The pot closes the magnetic circuit round a balance's force coil. It also limits the lever that carries the coil. Datum: the cell's shelf on which it stands, z up, on the coil's axis.

- Shelf: a 10 mm hole on the axis, and M3 threads at 20 mm radius, at 135° and 315° from x.
- Magnet, 26 mm across and 10 mm high, with a 7 mm pole piece of the same diameter on it. The pole faces the coil.
- Coil: 33 mm outside, from z = 13 to 21, in a field of 0.31 T.
- Temperature probe, 3 mm, inside the magnet; its lead leaves downward.
- Lever: a bridge 20 mm wide and 1.5 mm thick crosses along x at z = 26. It may move 0.4 mm each way; a flat cover on the pot gives the upper stop. Its arms, bent down from the bridge with 1.5 mm inside radius, leave 48 mm between them.

Stop forces stay below 10 N. Dry indoor air; 4,000 a year.

Flux needs iron and the air gap needs a true bore, so the pot is turned from bright low-carbon bar, 46 mm across. The bar's own surface stays as the outside, 1 mm clear of each lever arm. Nickel plating keeps rust out of the gap.

The bore is 34 mm, which gives the coil 0.5 mm all round. A recess in the floor, 26.1 mm wide and 1 mm deep, centres the magnet. The floor is thinnest there, 4 mm. The coil's flux is about 0.24 mWb, and through 2π × 13 × 4 = 327 mm² it makes 0.73 T, so leakage has room before the steel saturates.

A spigot 10 mm across and 3 mm long centres the pot in the shelf, and a 3.3 mm bore through it takes the probe's lead.

The rim stands at 27.9 mm. A slot 22 mm wide and 2.3 mm deep is milled across it: 1.5 mm for the bridge and 0.4 mm of play on each side. Its floor is the lower stop. The arms' bends begin 22.5 mm from the axis, and would meet sharp outer edges of the floor, at 23 mm, after 0.4 - (1.5 - √(1.5² - 0.5²)) = 0.31 mm. So both edges have a 0.5 mm chamfer, milled straight along y: it begins where the bends do, and the bridge itself lands, after its full 0.4 mm.

CAD program (OpenSCAD, mm):

```openscad
// Magnet pot. The floor of its slot and the cover stop the lever.

$fn = 96;

SHELF_Z = 25;
FORK_T = 1.5;
BRIDGE_L = 20;
BRIDGE_Z = 51;
LEVER_PLAY = 0.4;
POT_D = 46;
POT_BORE = 34;
POT_FLOOR = 5;
SPIGOT_D = 10;
SPIGOT_L = 3;
MAGNET_SEAT = 26.1;
RECESS = 1;
PROBE_HOLE = 3.3;
POT_TOP = BRIDGE_Z + FORK_T + LEVER_PLAY;
POT_SCREWS = [for (a = [135, 315]) [20 * cos(a), 20 * sin(a)]];

POT_H = POT_TOP - SHELF_Z;
POT_SLOT_W = BRIDGE_L + 2;
POT_SLOT_H = FORK_T + 2 * LEVER_PLAY;
SLOT_CHAMFER = 0.5;
eps = 0.01;

// (radius, z) points
POT_OUTSIDE = [
    [SPIGOT_D / 2 - 0.5, -SPIGOT_L],
    [SPIGOT_D / 2 - 0.03, 0.5 - SPIGOT_L],
    [SPIGOT_D / 2 - 0.03, 0],
    [POT_D / 2, 0],
    [POT_D / 2, POT_H]
];
POT_INSIDE = [
    [POT_BORE / 2, POT_H],
    [POT_BORE / 2, POT_FLOOR],
    [MAGNET_SEAT / 2, POT_FLOOR],
    [MAGNET_SEAT / 2, POT_FLOOR - RECESS]
];

// (x, z) points; the chamfers clear the bends of the lever's arms
POT_SLOT = [
    [-POT_D / 2 - 1, POT_H + eps],
    [-POT_D / 2 - 1, POT_H - POT_SLOT_H - SLOT_CHAMFER - 1],
    [SLOT_CHAMFER - POT_D / 2, POT_H - POT_SLOT_H],
    [POT_D / 2 - SLOT_CHAMFER, POT_H - POT_SLOT_H],
    [POT_D / 2 + 1, POT_H - POT_SLOT_H - SLOT_CHAMFER - 1],
    [POT_D / 2 + 1, POT_H + eps]
];

module blank() {
    rotate_extrude()
        polygon(concat(
            [[PROBE_HOLE / 2, -SPIGOT_L]],
            POT_OUTSIDE,
            POT_INSIDE,
            [[PROBE_HOLE / 2, POT_FLOOR - RECESS]]
        ));
}

module pot() {
    difference() {
        blank();
        rotate([90, 0, 0])
            linear_extrude(height = POT_SLOT_W, center = true)
                polygon(POT_SLOT);
        for (p = POT_SCREWS)
            translate([p[0], p[1], -eps])
                cylinder(r = 1.7, h = POT_H + 2 * eps);
    }
}

pot();
```
